- Distance piece that holds one upper corner of a robot's removable side door away from the frame.
- The frame's outer face and the door's inner face are parallel, 44 apart.
- Frame side: M5 x 16 screw through a wall 4.8 thick, set with medium thread locker.
- Door side: M5 x 12 collar screw through sheet 2.3 thick, undone at every service.
- Both screws lie on one line, square to the faces.
- A person leaning on the door may push it sideways with 100 N.
- Damp and dusty inside the door.
- Needed: 400 a year.

Two screws on one line and two parallel faces describe a round post with a thread in each end. It is turned from 6061 bar, parted off and faced, so length and squareness come from the lathe. Aluminium needs no coating here.

The length is 43.96 mm. At 14 mm diameter there are 4.5 mm of metal round each M5 thread and a broad face for the door to sit on. A sideways push of 100 N at the door bends the post with 4.4 N m, about 17 MPa at the drilled end.

Each hole is 13 mm deep. The frame's screw reaches 11 mm in and the door's nearly 10, about two diameters, which suits a thread in aluminium that is opened often. The post has no flats for a spanner: the frame's screw, tight and locked, keeps it from turning when the door's screw is undone. Some 18 mm between the holes stays solid. Both ends are alike, so it can't be fitted the wrong way round, and 0.5 mm chamfers take off the sharp edges.

CAD program (OpenSCAD, mm):

```openscad
// Door pillar.

$fn = 96;

DOOR_T = 2.28;
FRAME_T = 4.76;
LEAD_IN = 0.5;
SIDE_X = 304;
PILLAR_D = 14;
PILLAR_THREAD = 13;
WALL_X = 253;
WALL_OUT = WALL_X + FRAME_T;
PILLAR_L = SIDE_X - DOOR_T - WALL_OUT;
HOLE_R = 2.5;
eps = 0.01;

module pillar() {
    difference() {
        rotate_extrude()
            polygon([
                [0, 0],
                [PILLAR_D / 2 - LEAD_IN, 0],
                [PILLAR_D / 2, LEAD_IN],
                [PILLAR_D / 2, PILLAR_L - LEAD_IN],
                [PILLAR_D / 2 - LEAD_IN, PILLAR_L],
                [0, PILLAR_L]
            ]);
        for (z = [-eps, PILLAR_L - PILLAR_THREAD])
            translate([0, 0, z])
                cylinder(r = HOLE_R, h = PILLAR_THREAD + eps);
    }
}

pillar();
```
